Job: carry the pad that rests on the wearer's sacrum, and pass its push to the pelvic frame of a walking exoskeleton.

All distances run backward from the hip axis, along the stem's own line. The pad's plate has a round socket, 16.1 mm in bore, with its floor at 150 mm and its mouth at 174 mm. The frame's bracket has a 16 mm bore from 255 to 289.5 mm, with an M8 set screw from below at 262 mm. The rear end must not stay open.

When both hips drive at their peak, the pad pushes straight back with 545 N, up to 20 mm off centre. Indoor use, some sweat. One per machine, 50 a year.

A straight strut between two round bores can be plain stock. Tube of 5/8 inch measures 15.88 mm, which slides in the 16 mm bracket and leaves 0.1 mm all round for adhesive in the plate's socket. Bungs for it are a catalogue item.

I take 6061-T6 with a 2 mm wall, sawn, tumbled and anodised. The off-centre push gives 545 N × 20 mm = 10.9 N m, or 40 MPa of bending. Compression over 87 mm² adds 6 MPa. Both are small beside the alloy's yield of some 240 MPa.

At 130 mm long the stem fills the socket and ends at 280 mm. That puts 25 mm of it in the bracket, with 18 mm beyond the set screw. It needs no holes; the screw bears on the wall wherever the technician leaves it.

The model, in CadQuery:

```python
"""Pad stem."""

import cadquery as cq

STEM = (150, 280)
STEM_TUBE = (25.4 * 5 / 8, 2)  # 5/8 inch


def plain_ring(d, bore, low, high):
    return (
        cq.Workplane("XY", origin=(0, 0, low))
        .circle(d / 2)
        .circle(bore / 2)
        .extrude(high - low)
    )


d, wall = STEM_TUBE

result = plain_ring(d, d - 2 * wall, *STEM)
```
